Design the front cover of a 12 mm air cylinder. It guides the piston rod, seals the front and takes the outward stop. Heights are from its inner, pressure-side face.

- Rod: 6 mm f8, sliding; 14 N sideways at the guide.
- Rod seal: U-cup with wiper, for a 9 mm groove, 2.5 mm wide.
- Housing: 12 mm bore, opening at 30° to 13 mm at height 2.3, then at 20° from 6.6 to 14 mm at height 8. Its coating can narrow the 13 and 14 mm parts by 0.025 mm.
- O-ring 11 x 1 seals in the 13 mm part.
- A retaining ring in the 14 mm mouth bears on the outer face at 9.5.
- Stop ring: foot 9.6 x 0.5 mm, body 9 mm, 2 mm high; it must snap in and stand 1 mm proud.
- Air enters the bore beside the inner face.
- Thrust: 157 N at proof pressure; blows of about 450 N.
- 20,000 a year, at low cost.

Everything here is round and must share one axis, so the part is turned from 6061-T6 bar, with bearing, outside and grooves cut in one chucking. Anodising lets the rod run directly in it and saves a bush. The hole is reamed 6.05 mm, since the film closes it slightly. Its 4.55 mm of bearing sees 14 / (6 × 4.55) = 0.5 MPa.

The rod seal sits in a 9 x 2.7 mm groove, and the 7.5 mm bore in front of it leaves the wiper free. The O-ring groove is 11.4 mm, which leaves 0.8 mm for a 1 mm cord, a 20% squeeze.

A 30° cone seats on the housing's step. The 11.4 mm nose enters the 12 mm bore freely and keeps 0.9 mm of wall round the undercut recess of the stop ring. At the outer end, a 13.85 mm flange loads the retaining ring close to its groove, so the ring hardly bends.

The model, in FreeCAD:

```python
"""Collar. Rod cover and rod bearing. Origin: its inner face."""

from math import radians, tan

import FreeCAD as App
import Part
from FreeCAD import Vector

LEAD_IN = 0.3
EDGE_BREAK = 0.15
RAMP_ANGLE = 30  # of the outside cone, as on the housing's step
RAMP = 1 / tan(radians(RAMP_ANGLE))
BODY_L = 58
SEAT_D = 13
SEAT_DEPTH = 9.2
MOUTH_D = 14  # the gasket passes lip and ring groove without touching
RING_GROOVE_W = 1.1
ENTRY_LIP = 0.9
COLLAR_PLAY = 0.08  # leaves room for the anodising on both
COLLAR_D = SEAT_D - COLLAR_PLAY
COLLAR_L = 9.5
COLLAR_NOSE_D = 11.4
FLANGE_PLAY = 0.15
FLANGE_D = MOUTH_D - FLANGE_PLAY
FLANGE_L = 1.2
BEARING_D = 6.05  # as reamed; anodised, it leaves the f8 rod about 0.05 of play
WIPER_BORE_D = 7.5
WIPER_BORE_L = 0.8
ROD_GROOVE_D = 9
ROD_GROOVE_W = 2.7
GASKET_GROOVE_D = 11.4
GASKET_GROOVE_W = 1.4
GASKET_AT = 3.8  # from the inner face
ROD_GROOVE_TOP = COLLAR_L - WIPER_BORE_L
BUMPER_D = 9
BUMPER_FOOT_D = 9.6
BUMPER_FOOT_H = 0.5
RECESS_DEPTH = 1
RING_Z = BODY_L - ENTRY_LIP - RING_GROOVE_W
STEP_Z = BODY_L - SEAT_DEPTH
COLLAR_Z = RING_Z - COLLAR_L


def bumper_recess():
    """The room for a bumper, up from the origin, undercut for its foot."""
    lip, foot, lip_h = BUMPER_D / 2, BUMPER_FOOT_D / 2, RECESS_DEPTH - BUMPER_FOOT_H
    return [(lip + LEAD_IN, 0), (lip, LEAD_IN), (lip, lip_h), (foot, lip_h), (foot, RECESS_DEPTH)]


def collar_steps():
    """Diameters and heights on the collar's outside: the cone that sits on the bore's step, and the back of the flange."""
    seat_z, flange_z = STEP_Z - COLLAR_Z, COLLAR_L - FLANGE_L
    return [(COLLAR_NOSE_D, seat_z - (COLLAR_D - COLLAR_NOSE_D) / 2 * RAMP), (COLLAR_D, seat_z),
            (COLLAR_D, flange_z - (FLANGE_D - COLLAR_D) / 2), (FLANGE_D, flange_z)]


# Radii and heights, both from the inner face up
steps = [(d / 2, z) for d, z in collar_steps()]
outside = [
    (COLLAR_NOSE_D / 2 - LEAD_IN, 0),
    (COLLAR_NOSE_D / 2, LEAD_IN),
    *steps[:2],
    (COLLAR_D / 2, GASKET_AT - GASKET_GROOVE_W / 2),
    (GASKET_GROOVE_D / 2, GASKET_AT - GASKET_GROOVE_W / 2),
    (GASKET_GROOVE_D / 2, GASKET_AT + GASKET_GROOVE_W / 2),
    (COLLAR_D / 2, GASKET_AT + GASKET_GROOVE_W / 2),
    *steps[2:],
    (FLANGE_D / 2, COLLAR_L - EDGE_BREAK),
    (FLANGE_D / 2 - EDGE_BREAK, COLLAR_L),
]
rod_groove_z = ROD_GROOVE_TOP - ROD_GROOVE_W
inside = [
    *bumper_recess(),
    (BEARING_D / 2 + LEAD_IN, RECESS_DEPTH),
    (BEARING_D / 2, RECESS_DEPTH + LEAD_IN),
    (BEARING_D / 2, rod_groove_z - EDGE_BREAK),
    (BEARING_D / 2 + EDGE_BREAK, rod_groove_z),
    (ROD_GROOVE_D / 2, rod_groove_z),
    (ROD_GROOVE_D / 2, ROD_GROOVE_TOP),
    (WIPER_BORE_D / 2, ROD_GROOVE_TOP),
    (WIPER_BORE_D / 2, COLLAR_L - LEAD_IN),
    (WIPER_BORE_D / 2 + LEAD_IN, COLLAR_L),
]

points = [Vector(r, 0, z) for r, z in outside + inside[::-1]]
profile = Part.Face(Part.makePolygon(points + points[:1]))
collar = profile.revolve(Vector(0, 0, 0), Vector(0, 0, 1), 360)

result = collar
Part.show(result)
```
